After winding, each stator slot is still open toward the rotor, and two coils face each other across it, in every second slot of different phases. Close the slot and part the coils. The link voltage is 540 V; keep at least 2.5 mm of surface from wire to iron.

All distances are from the shaft's axis, on the slot's middle line. The slot has a 0.5 mm plastic lining whose two lips have their inner faces at 28.9 mm, with 2.8 mm between them. Inside, the lining is 7.7 mm wide at the lips, and its back is at 41.15 mm. The nearest wire is at 29.7 mm. The lane between the coils is 2.7 mm at its narrowest. In three slots a temperature bead comes within 0.4 mm of the middle line.

The lining is 126 mm long. Resin fills the rest, and the winding reaches 126 °C. We use 36,000 a year.

A T does both jobs in one piece: its foot shuts the mouth and its web stands between the coils. The section is constant, so it is cut from a PPS-GF40 profile, which stands the heat and is stiff enough to be pushed in endwise over 126 mm.

The foot is 7.1 wide and 0.6 thick. It lies on the lining's lips and stays 0.2 mm under the nearest wire. It laps each lip by 2.15 mm. From wire to iron the way is then round the foot's edge, under it and over the lip's end: 0.6 + 2.15 + 0.5 = 3.25 mm.

The web is 0.6 thick, so it reaches 0.3 mm from the middle line and leaves 0.1 mm to a temperature bead. It ends at 40.9 mm, just short of the lining's back, so it can't jam there. The length equals the lining's.

CAD program (CadQuery, mm):

```python
"""Slot wedge. Origin: the shaft's axis, at the middle of the wedge's length; +x is the slot's middle line.
Pushed in endwise after winding, it shuts the liner."""

import cadquery as cq

STATOR_SHEET, STATOR_LAMINATIONS = 0.35, 343  # thin, since ten poles make 250 Hz
STACK = STATOR_LAMINATIONS * STATOR_SHEET
SHOE_BACK = 28.4
LINER = 0.5
LINER_OVERHANG = 3  # the creepage at the stack's ends
WEDGE_WIDE, WEDGE_WALL, WEDGE_HIGH = 7.1, 0.6, 12  # laps each lip, for 3 of creepage from wire to iron; its web parts the coils

foot, top = SHOE_BACK + LINER, SHOE_BACK + LINER + WEDGE_WALL

result = (
    cq.Workplane("XY")
    .polyline([
        (foot, -WEDGE_WIDE / 2),
        (top, -WEDGE_WIDE / 2),
        (top, -WEDGE_WALL / 2),
        (foot + WEDGE_HIGH, -WEDGE_WALL / 2),
        (foot + WEDGE_HIGH, WEDGE_WALL / 2),
        (top, WEDGE_WALL / 2),
        (top, WEDGE_WIDE / 2),
        (foot, WEDGE_WIDE / 2),
    ])
    .close()
    .extrude(STACK / 2 + LINER_OVERHANG, both=True)
)
```
